An overload clutch in a prosthetic hand is pressed together by disc springs with a 10.2 mm bore, and this piece holds them at 660 N and lets the fitter set that force on the bench. It runs on a bronze sleeve with an M10 x 0.5 thread and two flats 8 mm apart; from the compressed springs' top edge at z = 0 the sleeve ends at 1.58 mm with a 0.3 mm chamfer, and a fixed plate lies at 1.98 mm. A fixed cylinder of 14 mm diameter stands 17.5 mm from the axis, the clutch turns past both, and 1,500 are needed a year.

Height is what is scarce: there is less than 2 mm between springs and plate. A nut 1.5 mm thick leaves 0.48 mm to the plate and still has two and a half full turns of the 0.5 mm thread in mesh.

The sleeve's flats leave thread on only 59% of the circle. Counting half the thread's height as solid, that is about 12 mm² in shear, or 55 MPa at 660 N.

At that thickness the nut is a flat blank, so I have it cut from 304 stainless sheet, then drilled and tapped in a jig to keep the thread square to the face. Stainless needs no plating that would fill so fine a thread.

The hexagon is 14 mm across flats. It covers the springs' inner edge by 1.9 mm and takes a thin spanner. Its corners reach 8.1 mm from the axis and clear the cylinder by 2.4 mm.

CAD program (build123d, mm):

```python
"""Clutch nut."""

import math
from build123d import *

def polar(radius, angle):
    return Vector(radius * math.cos(math.radians(angle)), radius * math.sin(math.radians(angle)))


CLUTCH_SLEEVE = 10
CLUTCH_NUT_AF = 14
CLUTCH_NUT_T = 1.5


def hexagon(across_flats, turn=0):
    return [polar(across_flats / math.sqrt(3), turn + 60 * k) for k in range(6)]


with BuildPart() as nut:
    with BuildSketch():
        Polygon(*hexagon(CLUTCH_NUT_AF), align=None)
        Circle(CLUTCH_SLEEVE / 2, mode=Mode.SUBTRACT)
    extrude(amount=CLUTCH_NUT_T)

result = nut.part
```
